The free end of a turning welding table runs in a bearing housing. This upright carries it. Datum: on the foot plate's top, under the upright's middle; x toward the table, y to the left, z up.

- Table axis at z = 707, along x; housing face at x = 150
- Housing: 134.9 mm spigot, 200 mm flange, six M10 screws on a 172 mm circle, the first level with the axis, reaching 12 mm past the face
- Bearing centre 7 mm behind that face; the bearing is self-aligning
- A lid closes the top at z = 862
- The foot plate stands on 3 mm chocks, ground at assembly to bring the axis into line with the driven end within 0.1 mm; only then is it bolted down and dowelled
- Stop-button box on the face at x = −150: two M4 screws at y −14, z 741 and y 34, z 693
- Load: 5.4 kN down at the bearing; allow 1.1 kN sideways for starts and knocks
- 40 a year

Stiffness matters more than strength here. I take square tube, 300 × 300 × 10 mm in S235, sawn to 862 mm. Under 1.1 kN at 707 mm it bends by about 0.004 mm, so the foot and its bolts will govern, not the tube. With 20 mm corners the face is clear of the radii for 260 mm, enough for the 200 mm flange. It isn't flat as rolled: such a tube may bulge or sink by 0.8% of its side, 2.4 mm here, and a flange pulled down on that could pinch the bearing. So a seat 210 mm across must be milled round the bore, in the same setting and only until it cleans up. That takes 1.6 mm at most and leaves 8.4 mm of wall.

The housing sits in a 135 mm bore through the front wall only. The bearing's centre falls within the wall's own 10 mm, so the weight goes straight into the wall with almost no lever.

The six M10 threads are cut in that wall. Ten millimetres is one diameter, and the 8.4 mm that the deepest cut leaves is still enough for screws that only hold the housing in place while the spigot carries the load. Two M4 threads in the rear wall take the button box.

Everything is milled, bored and drilled before welding. The bearing accepts the tilt that welding leaves, but not a shift of the axis. The chocks and the play in the foot's bolt holes take that up, so the column needs no machining afterwards.

The model, in CadQuery:

```python
"""Tail column."""

import cadquery as cq

LEAD_IN = 0.5
RAIL = (100, 100, 5, 10)
RAIL_Z = 40
BED_TOP = RAIL_Z + RAIL[1]
SEAT_T = 20
COLUMN_FOOT_T = 20
CHOCK_T = 3
COLUMN_Z = BED_TOP + SEAT_T + CHOCK_T + COLUMN_FOOT_T
AXIS_Z = 890
TAIL_TUBE = (300, 300, 10, 20)
TAIL_TOP = 1065
TAIL_LID = (316, 20)
TAIL_BOLTS = (10, 172, 6)
TAIL_BORE = 135
STATION_AT, STATION_SCREWS = (10, 900), [(-24, -24), (24, 24)]  # the stop-button box: its middle in y and above the shop floor, and its screws from there, the second number downward


def box_section(section, length):
    """A hollow section (width, height, wall, corner radius) along z."""
    width, height, wall, radius = section
    outside = cq.Workplane("XY").rect(width, height).extrude(length).edges("|Z").fillet(radius)
    inside = (
        cq.Workplane("XY")
        .rect(width - 2 * wall, height - 2 * wall)
        .extrude(length)
        .edges("|Z")
        .fillet(radius - wall)
    )
    return outside.cut(inside)


TAIL_COLUMN_H = TAIL_TOP - TAIL_LID[1] - COLUMN_Z
STATION_SEAT = cq.Plane(
    origin=(-TAIL_TUBE[0] / 2, STATION_AT[0], STATION_AT[1] - COLUMN_Z),
    xDir=(0, 1, 0),
    normal=(-1, 0, 0),
)

axis = (TAIL_TUBE[0] / 2, 0, AXIS_Z - COLUMN_Z)
bolt_d, bolt_pcd, bolt_count = TAIL_BOLTS

part = box_section(TAIL_TUBE, TAIL_COLUMN_H)

# A bore with a lead-in at its mouth
part = part.cut(cq.Workplane("YZ", origin=axis).circle(TAIL_BORE / 2).extrude(-11))
part = part.faces(">X").edges("%CIRCLE").chamfer(LEAD_IN)

part = part.cut(
    cq.Workplane("YZ", origin=axis)
    .polarArray(bolt_pcd / 2, 0, 360, bolt_count)
    .circle(bolt_d / 2)
    .extrude(-11)
)
part = part.cut(cq.Workplane(STATION_SEAT).pushPoints(STATION_SCREWS).circle(4 / 2).extrude(-11))

result = part
```
